A plastic cover on the side of a trainer is held by two long screws, which would crush it or work loose as the plastic creeps. Each screw needs a part that takes its force and still holds the cover on. Heights are from the steel plate that the cover stands on.

- Cover: outer face at 29 mm. The hole through it is 7.4 mm at the plate and widens to 8 mm at the outer face.
- Plate: M4 thread, 4 mm deep.
- Screw: M4 countersunk, 90 degrees, 9 mm head, 35 mm long, tightened to about 2.5 kN. Its head should not stand out.
- No more than 3 mm may stand above the cover.
- The cover comes off for service; sweat may drip here.
- 20,000 a year.

The screw's force should run from head to plate through steel only, so this is a sleeve that stands on the plate. Its shank is 7 mm across and 29 mm long, as high as the cover, and slides into the 7.4 mm end of the hole. Round a 4.5 mm bore its chamfered foot has 16.3 mm² of steel, so 2.5 kN is about 154 MPa there.

A head 11 mm across and 2 mm high overlaps the cover's hole by 1.5 mm all round and keeps the cover on, without the full screw force on the plastic. A 90 degree countersink, 9 mm wide, sinks the screw flush. From there, at 31 mm, the 35 mm screw reaches 4 mm into the plate, the full thread.

A shank with a wider head is a natural cold-heading job, so it is made from C10C wire, then drilled and countersunk. Blackening gives it some protection from sweat.

The part in CadQuery (millimetres):

```python
"""Cover sleeve."""

import cadquery as cq

CLEAR, SUNK_HEAD = {4: 4.5, 5: 5.5, 8: 9}, {4: 9, 5: 11.2}  # ISO 273 holes, ISO 10642 heads
BREAK = 0.3
COVER_H = 29
LIMITER_HEAD, LIMITER_HEAD_H, LIMITER_D = 11, 2, 7  # steel sleeves that take the screws' force

sleeve = (
    cq.Workplane("XY")
    .circle(LIMITER_D / 2)
    .extrude(COVER_H)
    .faces(">Z")
    .workplane()
    .circle(LIMITER_HEAD / 2)
    .extrude(LIMITER_HEAD_H)
)
sleeve = sleeve.faces("<Z or >Z").edges().chamfer(BREAK)
sleeve = sleeve.faces(">Z").workplane().cskHole(CLEAR[4], SUNK_HEAD[4], 90)

result = sleeve
```
